A cable chain runs up the side of our lifting column, and its fixed run needs a guide. Take the column's side face, its back edge and the floor as datums. The chain is 45 wide and 24 deep. Its near side runs 8 mm off the side face, and its back 8 mm in front of the back edge. The fixed run starts at a bracket whose first pin is 1,276 above the floor. A sheet hood begins at 2,175 and stands 3 mm out from the side face; the chain's bend rolls up past it, so the chain mustn't wander sideways. The bend rolls in and out of the guide with every lift, about 2.4 million times, so nothing may stick out inside. The column's wall is 12 mm steel and may be drilled from outside. Workshop air, light loads only. We need 40 a year.

The guide is a long, constant U, so I saw it from stock aluminium channel, 60 x 30 with 5 mm walls. The inside is 50 wide and leaves the 45 chain 5 mm in all, too little to drift into the hood. With its back flush with the column's edge, the web stands about 3 mm behind the chain, and the 30 mm legs reach to within 2 mm of the chain's front.

It runs from 1,300 to 2,170, which is 870 long: above the bracket's pin and 5 mm short of the hood.

Four countersunk M5 holes in the leg beside the column hold it. The 11.2 mm heads sink into the 5 mm wall, so the chain slides over them. A 12 mm hole opposite each, in the outer leg, lets screw and key through. 6061 needs no paint, which the chain would rub off.

The part in CadQuery (millimetres):

```python
"""Chain trough, drawn from its top end: z = 0 lies 2,170 above the floor and z runs down, y runs forward from the column's back edge, and the column's side face lies at x = 30."""

import cadquery as cq

TROUGH, TROUGH_Z, TROUGH_SCREWS = (60, 30, 5), (1300, 2170), 4  # it guides the fixed run, and leads the bend past the hood
CLEAR = {3: 3.4, 4: 4.5, 5: 5.5, 6: 6.6, 8: 9, 10: 11, 12: 13.5}
SUNK_HEAD = 2.24  # ISO 10642, in diameters

TROUGH_L, TROUGH_BOLT = TROUGH_Z[1] - TROUGH_Z[0], 18
TROUGH_BOLTS = [TROUGH_L * (k + 0.5) / TROUGH_SCREWS for k in range(TROUGH_SCREWS)]

w, h, wall = TROUGH
outer_side = cq.Workplane("YZ", origin=(-w / 2, 0, 0))
screw_side = cq.Workplane(cq.Plane(origin=(w / 2 - wall, 0, 0), xDir=(0, -1, 0), normal=(-1, 0, 0)))

trough = (
    cq.Workplane("XY")
    .box(w, h, TROUGH_L, centered=(True, False, False))
    .cut(
        cq.Workplane("XY", origin=(0, wall, 0))
        .box(w - 2 * wall, h - wall, TROUGH_L, centered=(True, False, False))
    )
    .copyWorkplane(outer_side)
    .pushPoints([(TROUGH_BOLT, z) for z in TROUGH_BOLTS])
    .circle(12 / 2)
    .cutBlind(wall)
    .copyWorkplane(screw_side)
    .pushPoints([(-TROUGH_BOLT, z) for z in TROUGH_BOLTS])
    .cskHole(CLEAR[5], SUNK_HEAD * 5, 90, depth=wall)
)

result = trough
```
